This piece holds the front idler wheel of a rubber track against the hull and lets the track be tensioned. From the wheel's axis, the 8 mm hull plate has slots for one M16 screw at the centre and four M10 screws at ±38 mm lengthways and ±35 mm in height; all allow 10 mm of travel forward and 30 mm back. The wheel's axle stands on the piece's outer face and is pulled up by the M16 from inside the hull. A fixed block, its rear face 74 mm ahead of the axis and 20 mm thick, takes an M8 x 60 tension screw, 7.5 mm off the hull. In the worst case the wheel bears 3.7 kN, 90 mm from the hull. It works in wet grit. Yearly need: 60.

The wheel's offset load makes a moment of 3.7 kN x 90 mm = 333 N m, which has to be spread over a slotted plate. A block of 140 x 100 mm, 15 mm thick, does that and covers the slots at the nominal position. Prying about its upper edge, the two lower M10 screws are 85 mm away and take about 2 kN each.

The M10 threads go right through the 15 mm, so the clamps are tightened from inside the hull and need no nuts behind the wheel. The M16 passes through a 17.5 mm hole into the axle.

The tension screw enters the front edge at mid-thickness, with 3.5 mm of steel either side of its M8 thread. The thread is 32 mm long: the screw enters 21 mm at the nominal place and 31 mm when drawn fully forward.

S235 plate is laser cut, then drilled and tapped from the face and one edge. Zinc plating resists the wet.

The part in CadQuery (millimetres):

```python
"""Idler carrier. It spreads the idler's moment over the hull's side. A screw draws it forward until the track is taut; then five screws clamp it."""

import math
import cadquery as cq

PITCH = {3: 0.5, 4: 0.7, 5: 0.8, 6: 1.0, 8: 1.25, 10: 1.5, 12: 1.75, 16: 2.0}
CLEAR = {3: 3.4, 4: 4.5, 5: 5.5, 6: 6.6, 8: 9, 10: 11, 12: 13.5, 16: 17.5}
TAP_DRILL = {3: 2.5, 4: 3.3, 5: 4.2, 6: 5, 8: 6.8, 10: 8.5, 12: 10.2, 16: 14}
DRILL_POINT = 118
CARRIER = (55, 85, 50, 15)
CARRIER_BOLTS = (38, 35)
TAKE_UP = 10
TENSION_BLOCK, TENSION_GAP, TENSION_SCREW = (20, 60), 19, (8, 60)


def tapped(at, size, thread):
    """A blind tapped hole from "at" along +x: the thread, the tap drill's run-out and its point."""
    mouth, r = size / 2, TAP_DRILL[size] / 2
    depth = thread + 3 * PITCH[size]
    tip = depth + r / math.tan(math.radians(DRILL_POINT / 2))
    return (
        cq.Workplane("XY", origin=at)
        .polyline([(0, 0), (0, mouth), (thread, mouth), (thread, r), (depth, r), (tip, 0)])
        .close()
        .revolve(360, (0, 0, 0), (1, 0, 0))
    )


ahead, behind, half, thick = CARRIER
bolt_x, bolt_y = CARRIER_BOLTS
thread = TENSION_SCREW[1] - TENSION_BLOCK[0] - TENSION_GAP + TAKE_UP + 1

result = (
    cq.Workplane("XY")
    .center((behind - ahead) / 2, 0)
    .rect(ahead + behind, 2 * half)
    .extrude(thick)
    .edges("|Z")
    .fillet(8)
    .faces(">Z")
    .workplane(origin=(0, 0, thick))
    .hole(CLEAR[16])
    .faces(">Z")
    .workplane(origin=(0, 0, thick))
    .rarray(2 * bolt_x, 2 * bolt_y, 2, 2)
    .hole(10)
    .cut(tapped((-ahead, 0, thick / 2), TENSION_SCREW[0], thread))
)
```
